In a robot's wrist the gearbox's output has to be tied to the fork's cheek, and this part is the link. Count from the cheek's outer face, inward negative. The cheek is 8 mm thick, with a 58 mm hole and six M4 threads on a 72 mm circle, on a milled seat of 84 mm. The gearbox's output face lies at -9. It has a 32 mm recess 2.5 deep and six M5 threads on a 44 mm circle.

A pulley hub of 24 mm turns in the middle and drives the gearbox's input, so it needs a clear way. The joint holds 25 N m and peaks at 56 N m in both directions. The pulley's rim starts 9 mm outside the cheek, which limits the height there. 300 are needed each year.

Both neighbours are round and share an axis, so I turn the part from C45 bar and drill it afterwards. Its steps lie on one axis: 31.96 for the gearbox's recess, 57.96 for the cheek's hole, and an 82 mm flange 4 thick on the cheek's seat.

The bore is 26, which leaves 1 mm round the pulley's hub. The M5 screws clamp 9 mm of metal, and their heads sink into the flange, where they stand only 1 mm proud and stay clear of the pulley.

At 56 N m the inner screws share 56 / 0.022 = 2.5 kN and the outer ones 56 / 0.036 = 1.6 kN, or about 420 and 260 N each. Friction under tight screws has to hold that. Outside each counterbore only 2 mm of metal joins the flange to the spigot, which is a reason for steel.

CAD program (build123d, mm):

```python
"""J5 cap."""

import math
from dataclasses import dataclass, replace
from build123d import *

LEAD = 0.5  # lead-in chamfer of seats and spigots
FIT = 0.04  # play of a spigot in its H7 seat, taken off the spigot
PITCH = {3: 0.5, 4: 0.7, 5: 0.8, 6: 1, 8: 1.25, 10: 1.5, 12: 1.75, 16: 2}
CLEARANCE = {3: 3.4, 4: 4.5, 5: 5.5, 6: 6.6, 8: 9, 10: 11, 12: 13.5, 16: 18}
COUNTERBORE = {3: 6.5, 4: 8, 5: 10, 6: 11, 8: 15, 10: 18, 12: 20, 16: 26}
ADD, CUT = Mode.ADD, Mode.SUBTRACT
ORIGIN = Location()


def up(z):
    return Pos(0, 0, z)


def over(z):
    """The place at height z, looking back down."""
    return Pos(0, 0, z) * Rot(180, 0, 0)


def polar(radius, angle):
    return radius * math.cos(math.radians(angle)), radius * math.sin(math.radians(angle))


def circle_of(pcd, count, start=0):
    return tuple(polar(pcd / 2, start + 360 * k / count) for k in range(count))


def outline(corners):
    """The face inside a row of corners (x, y) or (x, y, radius)."""
    points, runs = [Vector(c[0], c[1]) for c in corners], []
    for before, here, after, corner in zip(points[-1:] + points, points, points[1:] + points[:1], corners):
        radius = corner[2] if len(corner) > 2 else 0
        a, b = (before - here).normalized(), (after - here).normalized()
        half = math.acos(max(-1, min(1, a.dot(b)))) / 2
        runs.append((here + a * (radius / math.tan(half)), here + (a + b).normalized() * (radius / math.sin(half) - radius), here + b * (radius / math.tan(half))) if radius else (here,))
    edges = []
    for run, following in zip(runs, runs[1:] + runs[:1]):
        if len(run) == 3:
            edges.append(Edge.make_three_point_arc(*run))
        if (following[0] - run[-1]).length > 1e-6:
            edges.append(Edge.make_line(run[-1], following[0]))
    face = Face(Wire(edges))
    return face if face.normal_at().Z > 0 else -face


@dataclass(frozen=True)
class Bolts:
    """A group of cap screws. They go into the tapped face at z = 0 of at, and their heads bear at z = grip."""
    size: int
    length: int
    grip: float
    points: tuple
    at: Location = ORIGIN
    through: float = 0  # thickness of a piece that is tapped right through
    deep: float = 0  # thread depth, where a standard sets it

    @property
    def pitch(self):
        return PITCH[self.size]

    @property
    def depth(self):
        return self.through or self.deep or math.ceil(self.length - self.grip + 1.5 * self.pitch)

    @property
    def drilled(self):
        return self.through or self.depth + math.ceil(2.5 * self.pitch)

    @property
    def mouths(self):
        return [self.at * Pos(x, y) for x, y in self.points]

    @property
    def heads(self):
        return [mouth * up(self.grip) for mouth in self.mouths]

    @property
    def threads(self):
        return [{"male": False, "d": self.size, "pitch": self.pitch, "from": list(m.position), "to": list((m * up(-self.depth)).position)} for m in self.mouths]

    def on(self, place):
        return replace(self, at=place * self.at)

    def seen_from(self, place):
        return self.on(place.inverse())


@dataclass(frozen=True)
class Seat:
    """A round machined recess, depth into the face at z = 0 of at."""
    at: Location
    d: float
    depth: float
    lead: float = LEAD


@dataclass(frozen=True)
class Round:
    """A turned piece about z: outside and inside are rows of (diameter, z where it ends), from z = start."""
    start: float
    outside: tuple
    inside: tuple = ()
    lead: float = LEAD
    cone: tuple = ()  # lead-in for a seal's lip, outside: z of the edge, diameter there, length

    def flank(self, steps, sign):
        """Points (radius, z) along the outside (sign 1) or the bore (-1), with each sharp edge chamfered."""
        points, z0 = [], self.start
        for k, (d, z1) in enumerate(steps):
            drops = [sign * (d - steps[j][0]) / 2 if 0 <= j < len(steps) else math.inf for j in (k - 1, k + 1)]
            first, last = (self.lead if drop > 1.5 * self.lead else 0 for drop in drops)
            for z, way, lead in ((z0, 1, first), (z1, -1, last)):
                small, length = self.cone[1:] if lead and sign > 0 and self.cone[:1] == (z,) else (d - 2 * sign * lead, lead)
                points += [(small / 2, z), (d / 2, z + way * length)][::way] if lead else [(d / 2, z)]
            z0 = z1
        return points

    @property
    def end(self):
        return self.outside[-1][1]

    @property
    def profile(self):
        return self.flank(self.outside, 1) + (self.flank(self.inside, -1)[::-1] if self.inside else [(0, self.end), (0, self.start)])


def spun(at, corners, mode=ADD):
    """Revolves an outline of (radius, z) about z of at."""
    revolve(at * Plane.XZ.location * outline(corners), Axis(at.position, Plane(at).z_dir), mode=mode)


def holes(places, d, depth):
    with Locations(*places):
        Cylinder(d / 2, depth, align=(Align.CENTER, Align.CENTER, Align.MAX), mode=CUT)


def cleared(bolts, sunk=0, below=0):
    """Clearance holes under the heads, with counterbores that are sunk deep."""
    holes(bolts.heads, CLEARANCE[bolts.size], bolts.grip + below)
    if sunk:
        holes([head * up(sunk) for head in bolts.heads], COUNTERBORE[bolts.size], sunk)


@dataclass(frozen=True)
class Reducer:
    """A reducer on its own output bearing. Its flange seats on z = 0, the spigot lies below and the output looks up."""
    name: str
    grams: tuple  # case, output, input and one main bearing
    d: int
    flange: int
    spigot: int
    spigot_length: int
    body: int
    body_top: int
    output: int
    output_face: int
    race: int  # outside and inside of the main bearings
    journal: int
    bore: int
    case_bolts: Bolts
    output_bolts: Bolts
    lid: int = 0  # rear wall of a hollow unit, in which its input runs
    rings: tuple = ()  # bores of the O-rings in the flange's face and in the output's

    @property
    def bearing_width(self):
        return (self.race - self.journal) / 2

    @property
    def bearings(self):
        """Heights of the front and the rear main bearing."""
        return self.body_top - 5 - self.bearing_width, self.lid + 2 - self.spigot_length

    @property
    def ring_seats(self):
        return [ORIGIN, over(self.output_face)]


J5_REDUCER = Reducer("strain wave reducer, flat unit 20, 50 to 1, 25 N m", (400, 170, 120, 30), 86, 7, 68, 14, 68, 13, 56, 16, 62, 52, 25, Bolts(4, 16, 7, circle_of(77, 8, 22.5)), Bolts(5, 16, 9, circle_of(44, 6), up(16)), 2)


def turned(shape, at=ORIGIN, mode=ADD):
    spun(at, shape.profile, mode)


CHEEK_IN = 54
CHEEK_SEAT = 62
CAP_D, CAP_SEAT = 82, 58  # diameters of the cap's flange and of the cheek's hole
CAP_BOLTS = Bolts(4, 12, 4, circle_of(72, 6), through=CHEEK_SEAT - CHEEK_IN)
J5_PILOT = Seat(up(J5_REDUCER.output_face), 32, 2.5)
J5_CAP = Round(-11, ((J5_PILOT.d - FIT, -9), (CAP_SEAT - FIT, 0), (CAP_D, CAP_BOLTS.grip)), ((26, CAP_BOLTS.grip),))
J5_CAP_BOLTS = J5_REDUCER.output_bolts.on(up(-J5_REDUCER.output_bolts.grip - J5_REDUCER.output_face))

with BuildPart() as cap:
    turned(J5_CAP)
    cleared(J5_CAP_BOLTS, CAP_BOLTS.grip)
    cleared(CAP_BOLTS)

result = cap.part
```
